A robot's column must be stopped at each end of its swing by this part, which sits on a flat aluminium table, 25 mm thick. Radii are from the column's axis, heights from the table. A steel dog turns with the column: its wedge sweeps radii of 113 to 139 mm between 3 and 27 mm high, and its flange passes above 27 mm. It arrives from either side and must meet a bought urethane buffer, 25 mm across and 12 thick, with an M6 stud 9 mm long, centred at radius 126 mm and 12.7 mm high. The blow is 16 J; the buffer gives about 3.6 mm, so it peaks near 9 kN. A reducer fills the space within radius 111 mm, and a wall stands at 166 mm. One per robot makes 60 a year.

The blow comes at radius 126 mm, but the dog sweeps out to 139, so the part can only be bolted down behind that. It becomes a T: a bar from 142 to 164 mm and a tongue that reaches in to 113.2 mm.

The tongue is 20 mm wide. One M6 thread right through it takes both studs, 9 mm from each side. At its root it sees 9000 N x 16 mm / (25.4 x 20² / 6) = 85 MPa, which C45 carries easily.

The height is 25.4 mm, 1.6 mm under the dog's flange. The whole part comes from 50.8 x 25.4 mm flat bar, sawn 76 mm long; only the tongue is milled.

Two M10 threads, 56 mm apart, hold it from below. A 10 mm dowel between them takes the sideways force, 9000 / 78.5 = 115 MPa in shear, so the stop can't slide. The screws' grip keeps it from turning about the dowel.

The model, in build123d:

```python
"""Swing stop. x runs out from the swing axis. Its tongue carries a buffer on each side."""

from build123d import *

CUT = Mode.SUBTRACT
UP = (0, 0, 1)
DOWN = (0, 0, -1)
FRONT = (0, -1, 0)
PLATE_25 = 25.4
DOWEL_HOLE = 11
DOWEL_FIT = 0.02


def grid(xs, ys):
    return [(x, y) for x in xs for y in ys]


def both(size, middle=0):
    return middle - size / 2, middle + size / 2


def level(points, z):
    return [(x, y, z) for x, y in points]


DOG_RADIUS = 126
SWING_STOP, SWING_TONGUE, SWING_STOP_BAR, SWING_STOP_SCREWS = (113.2, 164), 20, (142, 76), grid((153,), (-28, 28))  # x from the swing axis


def block(x, y, z, mode=Mode.ADD):
    with Locations((sum(x) / 2, sum(y) / 2, sum(z) / 2)):
        Box(abs(x[1] - x[0]), abs(y[1] - y[0]), abs(z[1] - z[0]), mode=mode)


def toward(points, way):
    """Places at the points, whose -z runs along way."""
    return [Plane(p, z_dir=-Vector(way)).location for p in points]


def rod(d, points, way, length, mode=Mode.ADD):
    with Locations(*toward(points, way)):
        Cylinder(d / 2, length, align=(Align.CENTER, Align.CENTER, Align.MAX), mode=mode)


def disc(d, z, points=((0, 0),), mode=Mode.ADD):
    rod(d, level(points, z[1]), DOWN, z[1] - z[0], mode)


def drill(d, points, way, depth):
    rod(d, points, way, depth, CUT)


def dowel_holes(d, points, way, through=0, deep=DOWEL_HOLE):
    """Reamed: tight and blind, or with play and so deep in the piece that is set on the pins."""
    drill(d + DOWEL_FIT if through else d - DOWEL_FIT, points, way, through or deep)


DOG_DOWEL = (10, 30)
SWING_STOP_DOWEL = SWING_STOP_SCREWS[0][0]

(tip, back), (front, wide) = SWING_STOP, SWING_STOP_BAR
with BuildPart() as stop:
    block((front, back), both(wide), (0, PLATE_25))
    block((tip, front), both(SWING_TONGUE), (0, PLATE_25))
    disc(10, (0, PLATE_25), SWING_STOP_SCREWS, CUT)
    dowel_holes(DOG_DOWEL[0], [(SWING_STOP_DOWEL, 0, 0)], UP, PLATE_25)
    drill(6, [(DOG_RADIUS, SWING_TONGUE / 2, PLATE_25 / 2)], FRONT, SWING_TONGUE)

result = stop.part
```
